We need the rear device panel of a driverless vehicle. It lies on a 45° sheet-metal slope, 141 mm high, over a window of 412 × 104 mm. Captive M4 nuts sit round the window at 426 × 88 mm, on the same centre.

It carries four devices for 22.3 mm holes: an emergency stop with a 40 mm collar, a charging socket with a 31 mm cap, a 48 mm antenna and a key switch. Each has a locating lug 2.9 mm wide that must stop it turning; the lug is 2.8 mm long, and a ring nut clamps from behind. The stop must be found at once and hit with a flat hand.

Two upright lamps, with round-ended lenses of 77.4 × 21.4 mm, shine through near the ends. Each is held from behind by two M3 screws, 90 mm apart. Indoor use, 150 a year.

The lugs set the thickness: at 2.8 mm long they would hold the ring nuts off a thinner panel, so the sheet is 3 mm. I choose 5052 aluminium, laser-cut flat and powder-coated. Its 3 mm also takes the lamps' M3 threads directly, six turns at 0.5 mm pitch, so no nuts are needed there.

The panel is 442 × 116 mm, which overlaps the window by 15 mm at the ends and 6 mm above and below. Four 4.5 mm holes meet the captive nuts.

The stop sits on the centre line, 15 mm above the middle. The other three lie 15 mm below the middle, at −120, −60 and +110 mm, so the nearest is 67 mm from the stop and a flat hand meets the stop first. Each round hole has a recess 3.2 mm wide toward the top, which takes the device's lug. The lamp slots, 78 × 22 mm, leave the lenses 0.3 mm all round and stand at ±190 mm, inside the window.

The part in build123d (millimetres):

```python
"""Rear fascia."""

from build123d import *

CLEAR = {3: 3.4, 4: 4.5, 5: 5.5, 6: 6.6, 8: 9}
FASCIA_W, FASCIA_H, FASCIA_T = 442, 116, 3
FASCIA_SCREWS = (426, 88)
PANEL_HOLE, PANEL_NOTCH = 22.3, (3.2, 24.1)  # IEC 60947-5-1 mounting hole, with its key recess: width, and size over hole and recess
REAR_STOP = (0, 15)
LAMP_X, LAMP_SIZE, LAMP_SCREW = 190, (78, 22), 45
CHARGE, ANTENNA, RELEASE = (-60, -15), (110, -15), (-120, -15)  # on the rear fascia
LOW = (Align.CENTER, Align.CENTER, Align.MIN)
CUT = Mode.SUBTRACT


def grid(across, along):
    return [(x * across / 2, y * along / 2) for x in (-1, 1) for y in (-1, 1)]


LAMP_SCREWS = grid(2 * LAMP_X, 2 * LAMP_SCREW)


def discs(points, diameter):
    with BuildSketch() as holes:
        with Locations(*points):
            Circle(diameter / 2)
    return holes.sketch


def keyed_holes(points):
    """Holes for 22 mm panel devices; the recess points up the slope."""
    with BuildSketch() as holes:
        with Locations(*points):
            Circle(PANEL_HOLE / 2)
            Rectangle(PANEL_NOTCH[0], PANEL_NOTCH[1] - PANEL_HOLE / 2, align=LOW[1:])
    return holes.sketch


def fascia_blank():
    with BuildSketch() as blank:
        RectangleRounded(FASCIA_W, FASCIA_H, 3)
        add(discs(grid(*FASCIA_SCREWS), CLEAR[4]), mode=CUT)
        add(discs(LAMP_SCREWS, 3), mode=CUT)
        with Locations((-LAMP_X, 0), (LAMP_X, 0)):
            SlotOverall(*LAMP_SIZE, rotation=90, mode=CUT)
    return blank.sketch


with BuildPart() as fascia:
    with BuildSketch():
        add(fascia_blank())
        add(keyed_holes([REAR_STOP, CHARGE, ANTENNA, RELEASE]), mode=CUT)
    extrude(amount=-FASCIA_T)

result = fascia.part
```
